In a robot's large joints all torque leaves through one piece, which must also measure it with four foil gauges. z = 0 is the plane where the joint turns, positive into the joint.

Outside, the next link has a Ø156 mm socket with its floor at z = -17 and its rim at -1, and 24 radial M5 screws at -10.2, evenly spaced except one 3° off. They reach 7 mm into this piece. Inside, a steel hub turns with it: a Ø76 mm recess with its floor at z = 4, its mouth chamfered 1 mm, its face at z = 1. Eight M10 screws on Ø54 clamp the piece to the hub from outside; 6 mm dowels on Ø62 at 45°, 135° and 270° stand out to z = 0. A Ø21 mm cable passage runs through the middle. A ring-shaped circuit board hangs on two M3 screws on Ø63.

Torque peaks at 1147 N m; a tilting moment of 650 N m reverses at every swing. 1000 a year.

The piece must bend a little under torque and survive reversed tilting, so I use quenched and tempered 42CrMo4, turned, then milled to leave four spokes between hub and rim.

The spokes are 40 mm wide and 14 mm thick, for the tilting: 650 / (2 x 0.053) = 6.1 kN a spoke, about 70 MPa in bending. Solid spokes that wide would hardly strain under torque. A 7 mm slit splits each into two 16.5 mm legs, which see about 52 MPa at peak torque. The signal is still modest; that is the price of the stiffness.

The rim is the Ø155.94 mm spigot. It stands 3 mm below the web, so only the rim touches the socket's floor. Its threads are blind, because some lie in line with a spoke.

A Ø75.96 mm boss, 4 mm high, centres the hub. Its foot has a 2 mm radius against fatigue, which the hub's chamfer clears. The dowel holes have 0.12 mm of play, so the pins clock but never fight the boss.

The model, in build123d:

```python
"""Torque sensor L."""

from dataclasses import dataclass
from functools import cache
from typing import NamedTuple
from build123d import *

SLIP = 0.04
CLOSE = 0.02  # pilots that centre the gear, and seats of outer bearing rings
SEAM_SLIP = 0.06  # large spigot in its socket
DOWEL_PLAY = 0.12  # where a pilot centres the piece and three pins only clock it
LEAD_IN = 0.4
SEAM_GAP = 1
PITCH = {3: 0.5, 4: 0.7, 5: 0.8, 6: 1, 8: 1.25, 10: 1.5, 12: 1.75, 16: 2}
CLEARANCE = {3: 3.4, 4: 4.5, 5: 5.5, 6: 6.6, 8: 9, 10: 11, 12: 13.5}
CAP_HEAD = {3: (5.5, 2.5), 4: (7, 3), 5: (8.5, 4), 6: (10, 5), 8: (13, 6), 10: (16, 8), 12: (18, 10)}  # ISO 4762: head, key
HEAD_SINK = 0.2


class Screw(NamedTuple):
    d: int
    length: int
    count: int
    circle: float = 0


class Ring(NamedTuple):
    bore: float
    d: float
    width: float


class Seam(NamedTuple):
    """A spigot in a socket, held by radial screws under a rubber band."""
    spigot_d: float
    step_d: float
    band_d: float
    lap: float
    screw: Screw
    edge: float  # from the socket's rim to the screws


LARGE_SEAM = Seam(156, 166, 174, 16, Screw(5, 12, 24), 9.2)
SMALL_SEAM = Seam(88, 95, 101, 9, Screw(3, 8, 12), 4.5)
ODD_SCREW = 3  # degrees by which one screw of each seam is off the pitch, so that the seam closes one way only
SENSOR_BOSS = 4
SENSOR_ROOT_R = 2  # at the foot of that boss, where the spokes carry the tilting moment of the link
PILOT = 2
LIP = 1.5
AIR = 1  # between parts that turn past each other
OUTER_NIP = 0.2  # the output bearing's outer ring stands this proud of its seat, more than the tolerance of its width
INNER_NIP = 0.02  # the hub's end is ground to its own bearing's measured width, so that the race clamp nips the inner ring and lies flat on the hub
TAIL_FLOAT = 0.7
ENCODER_SHIM = 0.5  # chosen from 0.1 to 1 to set the output ring's reading gap
SPRING_GAP = 1.5
BRAKE_FLANGE_T = 3
DOWEL_ANGLES, DOWEL_Z = (45, 135, 270), 0  # three dowels clock sensor, hub, race clamp and cup, one way only
ENCODER_H = 4.5
ENCODER_RING_T = 2
ENCODER_GAP = 0.5
CARRIER_T = 5
CARRIER_RIM = (1.5, 3)
BOARD_WASHER = Ring(3.2, 6, 3)
BOARD_T = 1.6
GEAR_CASE_NOSE_D = 137
MOUNTING_SCREW = Screw(5, 20, 16, 147)
GROMMET_WEB = 0.7
AIR_TUBE_D = 4
ARM_AMPLIFIER, WRIST_AMPLIFIER = Ring(72, 104, 1.0), Ring(34, 72, 1.0)  # the hub screws pass through their bores
AMPLIFIER_CIRCLES = (42, 63)


@dataclass(frozen=True)
class Drive:
    """One size of joint drive. z runs from the turning seam toward the cap."""
    tag: str
    seam: Seam
    sensor_hub_d: float
    sensor_rim_d: float
    sensor_recess: float
    spoke_w: float
    slit_w: float
    window_r: float
    amplifier: Ring
    amplifier_circle: float
    hub_screw: Screw
    dowel: Screw
    output_seal: Ring
    roller: Ring
    roller_z: float
    flange_d: float
    case_d: float
    case_rear_d: float
    case_screw: Screw
    race_clamp_t: float
    gear_size: int
    ratio: int
    gear_length: float
    cup_boss: Ring
    spline: Ring
    spline_screw: Screw
    cam_bore: float
    tube_bore: float
    tube_d: float
    tube_seal: Ring
    tail: Ring
    tail_name: str
    bundle_d: float
    shaft_seal: Ring
    ball: Ring
    ball_name: str
    spring_t: float
    spring_free: float
    stator: Ring
    winding: float
    rotor_bore: float
    lead_notch: float
    brake_d: float
    brake_t: float
    brake_screw: Screw
    motor_ring_d: float
    output_ring_d: float
    carrier_screw: Screw
    window_w: float
    board: Ring
    post_circle: float
    watts: int
    brake_torque: float
    rated: int
    peak: int
    air: bool = False

    split = property(lambda s: s.spline.d > s.case_d)
    sensor_z = property(lambda s: -SEAM_GAP - s.seam.lap)
    sensor_floor = property(lambda s: s.sensor_z + s.sensor_recess)
    roller_end = property(lambda s: s.roller_z + s.roller.width)
    hub_end = property(lambda s: s.roller_end - PILOT - INNER_NIP)
    flange_z = property(lambda s: s.roller_z + OUTER_NIP)
    flange_end = property(lambda s: s.roller_end + 3)
    gear_z = property(lambda s: s.roller_end + s.race_clamp_t)
    gear_end = property(lambda s: s.gear_z + s.gear_length)
    spline_z = property(lambda s: s.gear_end - s.spline.width)
    floor_z = property(lambda s: s.gear_end + PILOT * s.split)
    ball_z = property(lambda s: s.floor_z + s.shaft_seal.width + LIP)
    floor_end = property(lambda s: s.ball_z + s.ball.width)
    stack_z = property(lambda s: s.floor_end + AIR + s.winding)
    stack_end = property(lambda s: s.stack_z + s.stator.width)
    shield_z = property(lambda s: s.stack_end + s.winding + AIR)
    rear_ball_z = property(lambda s: s.shield_z - SPRING_GAP)
    case_end = property(lambda s: s.shield_z + PILOT)
    brake_z = property(lambda s: s.shield_z + s.ball.width + LIP)
    brake_end = property(lambda s: s.brake_z + s.brake_t)
    shaft_end = property(lambda s: s.brake_end + ENCODER_GAP + ENCODER_RING_T)
    output_ring_z = property(lambda s: s.brake_end + ENCODER_H + ENCODER_GAP)
    shim_z = property(lambda s: s.output_ring_z - ENCODER_SHIM)
    tail_z = property(lambda s: s.output_ring_z + ENCODER_RING_T + TAIL_FLOAT)
    carrier_z = property(lambda s: s.brake_z + BRAKE_FLANGE_T)
    carrier_top = property(lambda s: s.output_ring_z + CARRIER_T)
    carrier_d = property(lambda s: s.case_rear_d + 2 * CARRIER_RIM[0])
    board_z = property(lambda s: s.carrier_top + BOARD_WASHER.width)
    board_top = property(lambda s: s.board_z + BOARD_T)
    case_screw_z = property(lambda s: AIR + s.case_screw.d + HEAD_SINK)
    hub_screw_z = property(lambda s: s.sensor_floor + s.hub_screw.d + HEAD_SINK)
    ball_seat_d = property(lambda s: s.ball.d + CLOSE)
    brake_seat_d = property(lambda s: s.ball.bore - 2)
    encoder_seat_d = property(lambda s: s.ball.bore - 4)
    brake_pilot_d = property(lambda s: s.ball.d)
    ring_seat_d = property(lambda s: s.tube_d - 2)
    shim = property(lambda s: Ring(s.ring_seat_d + 0.1, s.tube_d + 2, ENCODER_SHIM))
    head_circle = property(lambda s: s.motor_ring_d + 8)
    bundle_y = property(lambda s: -s.air * (AIR_TUBE_D + GROMMET_WEB) / 2)
    air_y = property(lambda s: (s.bundle_d + GROMMET_WEB) / 2)


ARM_BOARD, WRIST_BOARD = Ring(24, 116, BOARD_T), Ring(15, 78, BOARD_T)
LARGE = Drive("L", LARGE_SEAM, sensor_hub_d=78, sensor_rim_d=132, sensor_recess=3, spoke_w=40, slit_w=7, window_r=6, amplifier=ARM_AMPLIFIER, amplifier_circle=AMPLIFIER_CIRCLES[1],
              hub_screw=Screw(10, 45, 8, 54), dowel=Screw(6, 40, 3, 62), output_seal=Ring(102, 116, 6), roller=Ring(90, 130, 16), roller_z=9,
              flange_d=162, case_d=GEAR_CASE_NOSE_D, case_rear_d=126, case_screw=Screw(5, 25, 16, MOUNTING_SCREW.circle), race_clamp_t=5,
              gear_size=45, ratio=160, gear_length=57, cup_boss=Ring(36, 72, 12), spline=Ring(116, 155, 19), spline_screw=Screw(8, 45, 16, 140), cam_bore=43,
              tube_bore=21, tube_d=30, tube_seal=Ring(30, 37, 4), tail=Ring(25, 32, 4), tail_name="6705", bundle_d=7.5,
              shaft_seal=Ring(45, 55, 4), ball=Ring(45, 58, 7), ball_name="6809", spring_t=0.5, spring_free=2.6,
              stator=Ring(74, 115, 45), winding=7, rotor_bore=51, lead_notch=18, brake_d=112, brake_t=16, brake_screw=Screw(3, 16, 3, 120.5),
              motor_ring_d=64, output_ring_d=49, carrier_screw=Screw(3, 35, 3, 120.5), window_w=30, board=ARM_BOARD, post_circle=84,
              watts=2000, brake_torque=6.5, rated=730, peak=1147)
SMALL = Drive("S", SMALL_SEAM, sensor_hub_d=49, sensor_rim_d=76, sensor_recess=2.5, spoke_w=10, slit_w=4, window_r=3.5, amplifier=WRIST_AMPLIFIER, amplifier_circle=AMPLIFIER_CIRCLES[0],
              hub_screw=Screw(4, 25, 8, 26), dowel=Screw(3, 22, 3, 26), output_seal=Ring(65, 73, 3), roller=Ring(60, 76, 8), roller_z=6,
              flange_d=93, case_d=76, case_rear_d=74, case_screw=Screw(3, 20, 12, 85), race_clamp_t=3,
              gear_size=20, ratio=100, gear_length=28, cup_boss=Ring(19, 32, 6), spline=Ring(52, 70, 7.5), spline_screw=Screw(3, 12, 16, 62), cam_bore=28,
              tube_bore=12, tube_d=18, tube_seal=Ring(18, 24, 3), tail=Ring(15, 21, 4), tail_name="6702", bundle_d=5.3,
              shaft_seal=Ring(30, 38, 3), ball=Ring(30, 42, 7), ball_name="6806", spring_t=0.35, spring_free=2.2,
              stator=Ring(43, 60, 18), winding=4, rotor_bore=33, lead_notch=10, brake_d=60, brake_t=11, brake_screw=Screw(3, 16, 3, 67),
              motor_ring_d=42, output_ring_d=34, carrier_screw=Screw(3, 30, 3, 67), window_w=20, board=WRIST_BOARD, post_circle=52,
              watts=260, brake_torque=1, rated=64, peak=107, air=True)


class Holes(NamedTuple):
    """Like holes. Each place lies at a mouth, its z pointing out of the metal."""
    name: str
    places: list
    d: float
    depth: float
    pitch: float = 0
    through: bool = False
    counterbore: tuple = ()
    countersink: float = 0
    reamed: bool = False

    drill_d = property(lambda h: round(h.d - h.pitch + 0.01, 1))
    drill_depth = property(lambda h: h.depth + 2 * h.pitch)


def tapped(name, places, d, grip):
    return Holes(name, places, d, grip + 2 * PITCH[d], PITCH[d])


def tapped_through(name, places, d, depth, pitch=0):
    return Holes(name, places, d, depth, pitch or PITCH[d], through=True)


def clear(name, places, d, depth, sunk=False):
    return Holes(name, places, CLEARANCE[d], depth, through=True, counterbore=(CAP_HEAD[d][0] + 0.5, d + HEAD_SINK) if sunk else ())


def drill(*sets):
    """Cuts sets of holes in the part that is being built."""
    for holes in sets:
        with Locations(*holes.places):
            if holes.counterbore:
                CounterBoreHole(holes.d / 2, holes.counterbore[0] / 2, holes.counterbore[1], holes.depth)
            elif holes.countersink:
                with Locations((0, 0, HEAD_SINK)):
                    CounterSinkHole(holes.d / 2, holes.countersink / 2 + HEAD_SINK, holes.depth + HEAD_SINK, 90)
            elif holes.pitch and not holes.through:
                CounterBoreHole(holes.drill_d / 2, holes.d / 2, holes.depth, holes.drill_depth)
            else:
                Hole(holes.d / 2, holes.depth)


UP, DOWN = Rot(0, 0, 0), Rot(180, 0, 0)


def circle_of(screw, z, facing=UP, start=None):
    first = 180 / screw.count if start is None else start
    return [Rot(0, 0, first + 360 * k / screw.count) * Pos(screw.circle / 2, 0, z) * facing for k in range(screw.count)]


def radial(r, angle, z):
    return Rot(0, 0, angle) * Pos(r, 0, z) * Rot(0, 90, 0)


def at_angles(circle, angles, z, facing=UP):
    return [Rot(0, 0, angle) * Pos(circle / 2, 0, z) * facing for angle in angles]


def round_seam(seam, r, frame=UP):
    return [frame * radial(r, 360 * (k + 0.5) / seam.screw.count + (0 if k else ODD_SCREW), -SEAM_GAP - seam.edge) for k in range(seam.screw.count)]


def spigot_holes(seam, wall):
    return tapped_through("seam screws", round_seam(seam, seam.spigot_d / 2), seam.screw.d, wall + 0.5)


def section(*corners, lead_in=LEAD_IN):
    """Half section of a turned piece from its corners (diameter, z), with a lead-in on every outside corner that has room for one."""
    points = [Vector(d / 2, z) for d, z in corners]
    if sum(a.cross(b).Z for a, b in zip(points, points[1:] + points[:1])) < 0:
        points.reverse()
    sides = [(p, p - a, b - p) for a, p, b in zip(points[-1:] + points, points, points[1:] + points[:1])]
    outside = [p for p, come, go in sides if p.X and come.normalized().cross(go.normalized()).Z > 0.9 and min(come.length, go.length) > 2.2 * lead_in]
    with BuildSketch(Plane.XZ) as half:
        Polygon(*points, align=None)
        if lead_in and outside:
            chamfer([v for v in half.vertices() if any((Vector(v) - p).length < 1e-6 for p in outside)], lead_in)
    return half.sketch


def torque_sensor_section(s):
    bore, d, boss = s.tube_bore + 4, s.seam.spigot_d - SEAM_SLIP, s.sensor_hub_d - 2 - SLIP
    outline = section((bore, s.sensor_floor), (s.sensor_rim_d, s.sensor_floor), (s.sensor_rim_d, s.sensor_z), (d, s.sensor_z), (d, 0), (boss, 0), (boss, SENSOR_BOSS), (bore, SENSOR_BOSS))
    with BuildSketch(Plane.XZ) as half:
        add(Plane.XZ.to_local_coords(outline.face()))
        fillet(half.vertices().sort_by_distance((boss / 2, 0, 0))[0], SENSOR_ROOT_R)
    return half.sketch


def torque_sensor_windows(s):
    """Four windows leave four spokes; the slit in each puts the strain under the gauges."""
    inner, outer = s.sensor_hub_d / 2, s.sensor_rim_d / 2 - 0.5
    with BuildSketch() as windows:
        Circle(outer)
        Circle(inner, mode=Mode.SUBTRACT)
        with PolarLocations(0, 2, angular_range=180):
            Rectangle(s.seam.spigot_d, s.spoke_w, mode=Mode.SUBTRACT)
        fillet(windows.vertices(), s.window_r)
        with PolarLocations((inner + outer) / 2 + 0.5, 4):
            SlotOverall(outer - inner - 2, s.slit_w)
    return windows.sketch


def amplifier_places(s, z):
    """On the sensor's hub, between the hub screws."""
    return circle_of(Screw(3, 5, 2, s.amplifier_circle), z, DOWN, start=90 * AMPLIFIER_CIRCLES.index(s.amplifier_circle))


def dowel_places(s, z, facing=UP):
    return at_angles(s.dowel.circle, DOWEL_ANGLES, z, facing)


def dowel_holes(s, z, facing, depth, play=DOWEL_PLAY, through=True):
    return Holes("dowels", dowel_places(s, z, facing), s.dowel.d + play, depth, through=through, reamed=True)


def torque_sensor_holes(s):
    seam = s.seam
    if s is not SMALL:  # blind, as some lie in line with a spoke
        seam_holes = tapped("seam screws", round_seam(seam, seam.spigot_d / 2), seam.screw.d, seam.screw.length - (seam.step_d - seam.spigot_d) / 2)
    else:
        seam_holes = spigot_holes(seam, (seam.spigot_d - s.sensor_rim_d) / 2 + 0.5)
    return (clear("hub screws", circle_of(s.hub_screw, s.sensor_floor, DOWN), s.hub_screw.d, SENSOR_BOSS - s.sensor_floor, sunk=True),
            tapped("amplifier screws", amplifier_places(s, s.sensor_floor), 3, 4.5), dowel_holes(s, SENSOR_BOSS, UP, SENSOR_BOSS - DOWEL_Z + 0.5, through=False), seam_holes)


@cache
def make_torque_sensor(s):
    with BuildPart() as sensor:
        revolve(torque_sensor_section(s), Axis.Z)
        extrude(torque_sensor_windows(s), s.sensor_z, both=True, mode=Mode.SUBTRACT)
        drill(*torque_sensor_holes(s))
    return sensor.part


result = make_torque_sensor(LARGE)
```
